Please design the mount between a robot's tool flange and its camera. Datum: the tool face, z outward.

The flange follows ISO 9409-1-50-4-M6: four M6 threads, 10 mm deep, on a 50 mm circle, a 31.5 mm centring recess 6 mm deep, and a 6 mm dowel at 25 mm radius that stands out 8 mm. The wrist behind it is 90 mm in diameter; flange and wrist are aluminium.

The camera's nylon case sits on the mount. Inside, a sensor module lies 11 mm above the case's underside and gives off 12 W, which the nylon won't carry away. The case has a round opening of 66.6 mm for a heat path. A 1 mm soft pad, squeezed to 0.8 mm, bridges the last gap. Four M4 screws, on a 76 mm square, go through the case into the sensor from the mount's side. They must come out without taking the mount off the wrist.

Camera and mount together weigh about 1.3 kg. One per robot, 50 a year.

Heat decides the material: the mount also carries the sensor's heat to the wrist. It is milled from 6061-T6 plate in two set-ups. A 66 mm boss rises through the case to 35.2 mm, just 0.8 mm under the sensor. At 3 W/mK, 12 W through the pad costs only about 1 K. The mount can't shed 12 W by itself: its 120 cm² of bare surface, at some 10 W/m²K, would run about 100 K above the air. Most of the heat must go on through the tool face into the aluminium wrist, so nothing that insulates may come between the two. How warm the sensor then gets is to be measured on the first robot, with the arm at work.

On the wrist side, a 31.46 mm spigot centres it, and a blind hole 8.3 mm deep takes the dowel. The M6 heads lie at the bottom of 11 mm bores sunk through the boss, with 8 mm of metal under them. An M6 × 16 then has 8 mm of thread.

The camera sits on a 90 mm square plate, 14 mm thick, raised on an 11 mm neck of 70 mm diameter. The M4 screws stand 53.7 mm from the axis. Their 7 mm heads therefore clear the 45 mm radius of the wrist, and a straight key reaches them from behind.

CAD program (build123d, mm):

```python
"""Camera adapter."""

from functools import cache
from math import cos, radians, sin
from build123d import *

UP = (Align.CENTER, Align.CENTER, Align.MIN)
DOWN = (Align.CENTER, Align.CENTER, Align.MAX)
SIDES = (-1, 1)
CLEAR = {2.5: 2.9, 3: 3.4, 4: 4.5, 5: 5.5, 6: 6.6, 8: 9}
LEAD = 0.5  # lead-in chamfer
PLAY = 0.04  # taken off a pilot
TOOL_PCD = 50
TOOL_RECESS_D = 31.5
TOOL_DOWEL = 6
ADAPTER_D, ADAPTER_NECK, ADAPTER_W, ADAPTER_T, ADAPTER_HOLES, ADAPTER_GRIP = 70, 11, 90, 14, 76, 8
ADAPTER_DOWEL_H = 8.3
CAMERA_Z = ADAPTER_NECK + ADAPTER_T
CAMERA_H = 52
SENSOR_H = 30
HEAT_BOSS_D = 66
HEAT_PAD_GAP = 0.8


def circle_points(pcd, count, start=0):
    return [(pcd / 2 * cos(radians(start + k * 360 / count)), pcd / 2 * sin(radians(start + k * 360 / count))) for k in range(count)]


def grid_points(width, length, x=0, y=0):
    return [(x + i * width / 2, y + k * length / 2) for i in SIDES for k in SIDES]


def on_face(points, z=0, flip=False):
    """Places on a level face; z of each points out of the metal."""
    return [Pos(x, y, z) * Rot(180 * flip, 0, 0) for x, y in points]


def half_section(*corners):
    """The sketch of a turned piece from its corners: (diameter, z) or (diameter, z, chamfer)."""
    spots = [Vector(c[0] / 2, c[1]) for c in corners]
    points = []
    for k, (spot, corner) in enumerate(zip(spots, corners)):
        beside = (spots[k - 1], spots[(k + 1) % len(spots)])
        points += [spot + (other - spot).normalized() * corner[2] for other in beside] if len(corner) > 2 else [spot]
    with BuildSketch(Plane.XZ) as section:
        with BuildLine():
            Polyline(points, close=True)
        make_face()
    return section.sketch


def drill(places, d, depth):
    with Locations(*places):
        Cylinder(d / 2, depth, align=DOWN, mode=Mode.SUBTRACT)


TOOL_BOLTS, TOOL_PIN = circle_points(TOOL_PCD, 4, 45), circle_points(TOOL_PCD, 1)
CAMERA_SCREWS = grid_points(ADAPTER_HOLES, ADAPTER_HOLES)
SENSOR_Z = (CAMERA_H - SENSOR_H) / 2
HEAT_BOSS_Z = CAMERA_Z + SENSOR_Z - HEAT_PAD_GAP


@cache
def make_camera_adapter():
    with BuildPart() as adapter:
        revolve(half_section((0, -4), (TOOL_RECESS_D - PLAY, -4, LEAD), (TOOL_RECESS_D - PLAY, 0), (ADAPTER_D, 0), (ADAPTER_D, ADAPTER_NECK),
                             (0, ADAPTER_NECK)), Axis.Z)
        with BuildSketch(Plane.XY.offset(ADAPTER_NECK)):
            RectangleRounded(ADAPTER_W, ADAPTER_W, 6)
        extrude(amount=ADAPTER_T)
        Cylinder(HEAT_BOSS_D / 2, HEAT_BOSS_Z, align=UP)  # takes the sensor's heat out of the nylon case
        drill(on_face(TOOL_BOLTS, CAMERA_Z), CLEAR[6], CAMERA_Z)
        drill(on_face(TOOL_BOLTS, HEAT_BOSS_Z), 11, HEAT_BOSS_Z - ADAPTER_GRIP)
        drill(on_face(TOOL_PIN, flip=True), TOOL_DOWEL + 0.1, ADAPTER_DOWEL_H)
        drill(on_face(CAMERA_SCREWS, CAMERA_Z), CLEAR[4], ADAPTER_T)
    return adapter.part


result = make_camera_adapter()
```
